Left front arm of a folding quadcopter: it carries a motor and swings back 110° for packing. Lengths count from the hinge axis, heights from the arm's underside.
- Hinge: two 5 mm journals, from below up to 3.3 and from above down to 6.5, between seats 9.7 apart.
- A sprung nose of 1.75 mm radius presses on the root from the craft's centre, below height 2.9. It must hold the arm open, 30° forward of sideways, and folded. At both ends of the swing the neck's side meets a rib of the body, 4 from the arm's middle line and from 3.5 to about 8 along it.
- Motor at 82: base 14.4 across, three M1.6 threads and two 1.6 peg holes on a 10 mm circle. Its 18 mm bell starts 2 above the base's underside.
- Three 0.8 mm leads run hidden from motor to body across the hinge axis.
- A cover closes the underside, with screws at 26, 42, 58 and at 81.2, ±7.6 aside. A leg spring 5.6 wide lies inside, round the fixing at 58, and must be held down at 72 to 73.
- A blade guard needs a slot in the arm's outer end, 7 wide and 1.4 high from the underside.
- Thrust 0.8 N, torque 8.5 mN·m.

Hidden leads and low mass lead to a channel, open below and closed by the cover. I mould it in ABS with 1.1 mm walls. The beam tapers from 13.4 to 11.6 mm wide and is 9.6 mm high.

At the root the neck shrinks to about 8 × 7 mm. Thrust bends it by 0.8 × 76 = 61 N·mm, about 1 MPa.

The root drum is 9 mm across, with a 5.2 mm bore and two notches 0.45 mm deep for the sprung nose. A slide forms the lead tunnel, 2.2 × 2.5 mm. Its mouth flares by 60° to each side, more than half the fold, so the leads never bend over an edge.

The motor sits on a 1.3 mm floor inside a ring, with two pegs to clock it; its screws come from below. The recess leaves 0.4 mm round the bell. Two blocks under the ceiling form the leg spring's fulcrum.

The model, in build123d:

```python
"""Front arm."""

import math
from functools import cache
from build123d import *

SIDES = (1, -1)  # left, right
WALL = 1.1
DRAFT, BOSS_DRAFT = 1.0, 0.7
PLAY = 0.2  # on the diameter of a moulded journal
SUB = Mode.SUBTRACT
SMALL_PILOT = 1.1
SMALL_BOSS = 3.2
CUP_D = 5.3
ARMS = {
    "front": dict(hinge=(21, -32.5), base=39.7, length=82, heading=-30, fold=110, outward=-1, drum=9.6, neck=19, neck_half=4, half=(6.7, 5.8), screws=(26, 42, 58)),
    "rear": dict(hinge=(23.5, 34.7), base=24.2, length=77.5, heading=30, fold=-110, outward=1, drum=8.3, neck=12.5, neck_half=3.4, half=(5.4, 5.2), screws=(19, 38, 57)),
}
ARM_TOP, NECK_LOW, NECK_TOP = 9.6, 1.3, 8.3
DRUM_R, DRUM_LOW, NOTCH_TOP, WIRE_Z = 4.5, 0.1, 2.9, 4.9
JOURNAL_D = 5
TUNNEL = (2.2, 2.5)  # width and height at its narrow end
FLARE_FROM, FLARE_R, FLARE_ANGLE, FLARE_HIGH = 4, 6.5, 60, 3  # the tunnel's mouth opens to each side by more than half the fold
POD_R = 10.5
POD_TOP = 7.3
POD_BLEND = 7
POD_RIM = 0.35
MOTOR_FLOOR, MOTOR_SEAT, MOTOR_RECESS_R = 4.8, 1.3, 9.4
MOTOR_PILOT, MOTOR_PEG_D, WIRE_WAY = 1, 1.5, 3.1  # a ring centres the motor's base, and two pegs clock it
GUARD_SLOT = (7, 1.4)
COVER_CUP = 2.4
POD_SCREW = (-0.8, 7.6)
POD_BOSS_Z = 0.5
NOTCH = 0.45
NOTCH_R = 1.8
NOTCH_LEAD = 0.8
CAM_HALF = 2.9
SPRING_T = 0.6
SPRING_L = 30.5
SPRING_TILT = 7.6
SPRING_FULCRUM = (72, 73.1)
MOTOR_BASE_R = 7.2
MOTOR_PCD = 10


def polar(radius, degrees, centre=(0, 0)):
    return (centre[0] + radius * math.cos(math.radians(degrees)), centre[1] + radius * math.sin(math.radians(degrees)))


def block(x, y, z):
    """A box between the given limits."""
    (x0, x1), (y0, y1), (z0, z1) = sorted(x), sorted(y), sorted(z)
    return Solid.make_box(x1 - x0, y1 - y0, z1 - z0, Plane((x0, y0, z0)))


def post(start, end, d, draft=BOSS_DRAFT):
    """A round boss or core pin that narrows from start to end."""
    way = Vector(end) - Vector(start)
    plane, tip = Plane(start, z_dir=way), d / 2 - way.length * math.tan(math.radians(draft))
    return Solid.make_cone(d / 2, tip, way.length, plane) if draft else Solid.make_cylinder(d / 2, way.length, plane)


def upright(at, z0, z1, d, draft=BOSS_DRAFT):
    return post((*at, z0), (*at, z1), d, draft)


def prism(points, z0, z1, draft=0.0):
    """An outline in plan, drawn from z0 to z1 and narrowing on the way."""
    face = Face(Wire.make_polygon([(x, y, z0) for x, y in points]))
    face = face if face.normal_at().Z * (z1 - z0) > 0 else -face
    return Solid.extrude_taper(face, (0, 0, z1 - z0), draft) if draft else Solid.extrude(face, (0, 0, z1 - z0))


def rib(x, y, z0, z1, draft=BOSS_DRAFT):
    return prism([(x[0], y[0]), (x[1], y[0]), (x[1], y[1]), (x[0], y[1])], z0, z1, draft)


def web(start, end, thick, z0, z1):
    """A straight rib between two points in plan; it has that thickness at its free edge z0 and grows toward z1."""
    aside = math.degrees(math.atan2(end[1] - start[1], end[0] - start[0])) + 90
    return prism([polar(s * thick / 2, aside, at) for at, s in ((start, 1), (start, -1), (end, -1), (end, 1))], z0, z1, -BOSS_DRAFT)


def along_arm(profile, half=15):
    """A side view (x, z), drawn right through along y."""
    return Solid.extrude(Face(section(-half, profile)), (0, 2 * half, 0))


def section(y, points, curved=()):
    """A closed outline (x, z) at y; the points named in curved lie in the middle of a curve."""
    spots = [Vector(x, y, z) for x, z in points]
    edges = []
    for k, spot in enumerate(spots):
        if k + 1 in curved:
            edges.append(Edge.make_spline([spot, spots[k + 1], spots[(k + 2) % len(spots)]], parameters=[0, 0.5, 1]))
        elif k not in curved:
            edges.append(Edge.make_line(spot, spots[(k + 1) % len(spots)]))
    return Wire(edges)


def arm_plan(end, depth=0.0):
    """Drum, neck, beam and pod seen from above, or the outline of the channel that far inside."""
    arm = ARMS[end]
    neck, step, (root, tip) = arm["neck_half"], arm["neck"], (half - depth for half in arm["half"])
    half = [(step + depth, root)] if depth else [(0, neck), (step - 1.5, neck), (step, root)]
    half.append((arm["length"], tip))
    with BuildSketch() as plan:
        if not depth:
            Circle(DRUM_R)
        Polygon(*((x, -y) for x, y in half), *reversed(half), align=None)
        with Locations((arm["length"], 0)):
            Circle(POD_R - depth)
        fillet([v for v in plan.vertices() if arm["length"] - POD_R < v.X < arm["length"] - 3], POD_BLEND + depth)
    return plan.sketch.face()


def arm_underside(end):
    neck = ARMS[end]["neck"]
    return [(-6, DRUM_LOW), (DRUM_R + 0.2, DRUM_LOW), (DRUM_R + 1.4, NECK_LOW), (neck - 1.6, NECK_LOW), (neck - 0.6, 0), (ARMS[end]["length"] + 12, 0)]


def arm_room(end):
    """The channel under an arm, with the wire way into the motor's recess."""
    neck, length = ARMS[end]["neck"], ARMS[end]["length"]
    ceiling = [(length + 12, POD_TOP - WALL), (length - 13.5, POD_TOP - WALL), (length - 15.5, ARM_TOP - WALL), (neck + 2.5, ARM_TOP - WALL), (neck, NECK_TOP - WALL - 1)]
    with BuildPart() as room:
        extrude(arm_plan(end, WALL), amount=ARM_TOP, taper=DRAFT)
        add(along_arm([(neck, -1), (length + 12, -1), *ceiling]), mode=Mode.INTERSECT)
        add(upright((length, 0), MOTOR_FLOOR - MOTOR_SEAT, ARM_TOP, 2 * (MOTOR_RECESS_R + 1.05), -BOSS_DRAFT), mode=SUB)
        add(rib((length - 13, length - MOTOR_BASE_R + 0.5), (-WIRE_WAY / 2, WIRE_WAY / 2), 0, POD_TOP - WALL))
    return room.part


def wire_tunnel(end):
    """The way through the neck and the drum, between the ends of its two journals"""
    wide, high = TUNNEL
    with BuildPart() as tunnel:
        with BuildSketch(Plane((ARMS[end]["neck"] + WALL + 0.5, 0, WIRE_Z), x_dir=(0, 1, 0), z_dir=(-1, 0, 0))):
            Rectangle(wide, high)
        extrude(amount=ARMS[end]["neck"] + 2 * DRUM_R, taper=-0.5)
        with BuildSketch(Plane.XY.offset(WIRE_Z)):
            with BuildLine():
                arc = CenterArc((FLARE_FROM, wide / 2 + FLARE_R), FLARE_R, -90, -FLARE_ANGLE)
                lip = arc @ 1 + (arc % 1) * 2
                Polyline(arc @ 1, lip, (-2 * DRUM_R, lip.Y), (-2 * DRUM_R, 0))
                Line((FLARE_FROM, 0), arc @ 0)
                mirror(about=Plane.XZ)
            make_face()
        extrude(amount=FLARE_HIGH / 2, both=True)
    return tunnel.part


def drum_notches(end):
    """A left arm's two notches, open and folded; the first has a lead-in that pushes the sprung nose back as the arm is put on"""
    arm = ARMS[end]
    centres = [polar(DRUM_R - NOTCH + NOTCH_R, 180 - arm["heading"] - turned) for turned in (0, arm["fold"])]
    return [*(upright(at, 0, NOTCH_TOP, 2 * NOTCH_R, 0) for at in centres), upright(centres[0], 0, NOTCH_LEAD + 0.2, 2 * NOTCH_R + 1, 30)]


def motor_screws(end):
    return [polar(MOTOR_PCD / 2, 120 * k, (ARMS[end]["length"], 0)) for k in range(3)]


def motor_recess(end):
    return upright((ARMS[end]["length"], 0), POD_TOP + 1, MOTOR_FLOOR, 2 * MOTOR_RECESS_R, 0)


def motor_pegs():
    return [polar(MOTOR_PCD / 2, s * 60) for s in SIDES]


def pod_screws():
    return [(ARMS["front"]["length"] + POD_SCREW[0], s * POD_SCREW[1]) for s in SIDES]


def spring_seat():
    """A leg's spring in its arm: its hole lies round the last boss, and it rests on the rim of the cover's cup."""
    return Pos(ARMS["front"]["screws"][-1], 0, COVER_CUP + CUP_D / 2 * math.tan(math.radians(SPRING_TILT))) * Rot(0, SPRING_TILT, 0)


@cache
def left_arm(end):
    arm = ARMS[end]
    neck, length, drum, ceiling = arm["neck"], arm["length"], arm["drum"], MOTOR_FLOOR - MOTOR_SEAT
    top = [(length + 12, POD_TOP), (length - 13, POD_TOP), (length - 15, ARM_TOP), (neck + 0.8, ARM_TOP), (neck - 0.2, NECK_TOP), (DRUM_R + 1.4, NECK_TOP), (DRUM_R + 0.2, drum), (-6, drum)]
    with BuildPart() as part:
        extrude(arm_plan(end), amount=ARM_TOP + 1, taper=DRAFT)
        add(along_arm([*arm_underside(end), *top]), mode=Mode.INTERSECT)
        chamfer([e for e in part.edges().group_by(Axis.Z)[-1] if e.length > 20], 0.4)
        chamfer([e for e in part.edges() if abs(e.center().Z - POD_TOP) < 0.01 and e.center().X > length], POD_RIM)
        add(motor_recess(end), mode=SUB)
        with Locations((length, 0, MOTOR_FLOOR)):  # the motor's pilot ring, with its lead-in, and its pegs
            add([ring(MOTOR_BASE_R + 0.05, MOTOR_BASE_R + 1, 0, MOTOR_PILOT), *(upright(at, 0, MOTOR_PILOT, MOTOR_PEG_D, 8) for at in motor_pegs())])
            add(upright((0, 0), MOTOR_PILOT - 0.4, MOTOR_PILOT, 2 * MOTOR_BASE_R, -40), mode=SUB)
        add([arm_room(end), wire_tunnel(end), *drum_notches(end)], mode=SUB)
        add([upright((x, 0), ARM_TOP - 0.5, COVER_CUP, SMALL_BOSS + 0.1) for x in arm["screws"]])
        add([upright((x, 0), COVER_CUP, COVER_CUP + 4.6, SMALL_PILOT, 0) for x in arm["screws"]], mode=SUB)
        if end == "front":  # the spring's fulcrum, and the bosses of the pod's screws, joined to the wall
            under_spring = spring_seat() * block((0, SPRING_L), (-5, 5), (-5, SPRING_T))
            add([block(SPRING_FULCRUM, (s * WIRE_WAY / 2, s * CAM_HALF), (0, ceiling)) - under_spring for s in SIDES])
            for x, y in pod_screws():
                add([upright((x, y), POD_BOSS_Z, ceiling, SMALL_BOSS, -BOSS_DRAFT), web((x, y), (x, math.copysign(POD_R - 0.7, y)), SMALL_BOSS - 0.2, POD_BOSS_Z, ceiling)])
                add(upright((x, y), POD_BOSS_Z, ceiling + 0.35, SMALL_PILOT, 0), mode=SUB)
        with BuildSketch(Plane.XY.offset(MOTOR_FLOOR)):
            with Locations(*motor_screws(end)):
                Circle(0.9)
            with Locations((length, 0)):
                Circle(2.1)
        extrude(amount=-MOTOR_SEAT, mode=SUB)
        for z, inward in ((DRUM_LOW, 1), (drum, -1)):  # each bore has the draft of its journal, and a lead-in
            add([upright((0, 0), z, WIRE_Z, JOURNAL_D + PLAY), upright((0, 0), z, z + inward * 0.5, JOURNAL_D + PLAY + 0.6, 45)], mode=SUB)
        add(block((length + 5, length + 12), (-GUARD_SLOT[0] / 2, GUARD_SLOT[0] / 2), (-1, GUARD_SLOT[1])), mode=SUB)
    return part.part


def ring(inner, outer, z0, z1):
    return upright((0, 0), z0, z1, 2 * outer, 0) - upright((0, 0), z0, z1, 2 * inner, 0)


end = "front"
side = 1

with BuildPart() as arm:
    add(left_arm(end) if side > 0 else mirror(left_arm(end), Plane.XZ, mode=Mode.PRIVATE))

result = arm.part
```
